Two end discs join the drum of a conveyor's idling tail pulley to its shaft, so 600 are needed a year for 300 conveyors. The drum has a bore of 142.8 mm and the shaft is plain bar of 28.6 mm; the discs are permanently joined to both, 6 mm inside the drum's ends, and each passes on 700 N of belt pull and half the weight of a 90 kg tote above, 441 N, while the pulley turns at 38 rpm. Once joined, the drum is dipped in liquid baths, so it must fill, drain and let air out.

The disc is a flat ring, laser-cut from 9.53 mm S235 plate, which welds readily to shaft and drum. Both diameters have 0.4 mm of play: 142.4 mm outside and 29.0 mm in the bore. It therefore slides into place as cut, with no machining, and the gap is small enough to weld over.

Belt and tote together load it with √(700² + 441²) = 827 N. Over the bore's 28.6 × 9.53 mm that is about 3 MPa. Bending is worse: the shaft's bearings stand 42 mm outside the discs' middles, so 827 N × 42 mm = 35 N m bends shaft and disc together at each end. Discs of 6.35 mm plate, whose middles come 40 mm from the bearings, meet 33 N m. They are stiffer than the shaft and take about 24 N m of it, which makes 4.4 × 24,000 / (71.2 × 6.35²) = 37 MPa round the bore. That is far below the 235 MPa at which S235 yields, but it reverses at every turn, a range of 74 MPa, and fillet welds endure only about 60 MPa without limit. The disc is therefore cut from 9.53 mm plate: even with all 35 N m on it, that sees 4.4 × 35,000 / (71.2 × 9.53²) = 24 MPa, a range of about 48 MPa. It is welded to the shaft on both faces, before the drum goes over it, since a fillet on one face alone would bend at its root.

With two full discs welded all round, the drum would be a sealed vessel that traps air and bath liquid. A half-round notch of 6 mm radius in the rim prevents that. It is cut in the same pass as the outline and is left unwelded. At the rim it also lies against the drum's wall, where the last liquid collects when the pulley is hung with the notch down. The other disc's notch must then be up, or air stays trapped in the drum when it is dipped; so the two discs are welded on with their notches half a turn apart.

The model, in CadQuery, draws one disc; both are cut alike, and the half turn between their notches is set as they are welded on:

```python
"""Tail disc."""

import cadquery as cq

INCH = 25.4
THICK = 9.53  # thinner plate would tire at its welds
PULLEY_D = 6 * INCH
TAIL_SHELL_WALL = 4.8
DISC_PLAY = 0.4
DISC_VENT = 12
TAIL_BAR_D = 1.125 * INCH
shell_bore = PULLEY_D - 2 * TAIL_SHELL_WALL
bar = TAIL_BAR_D

disc = (
    cq.Workplane("XY")
    .circle((shell_bore - DISC_PLAY) / 2)
    .circle((bar + DISC_PLAY) / 2)
    .extrude(THICK)
)
vent = (
    cq.Workplane("XY")
    .center((shell_bore - DISC_PLAY) / 2, 0)
    .circle(DISC_VENT / 2)
    .extrude(THICK)
)
# The two discs are welded on with their notches half a turn apart
disc = disc.cut(vent)  # left unwelded: it vents the shell, and drains it of the coating baths

result = disc
```
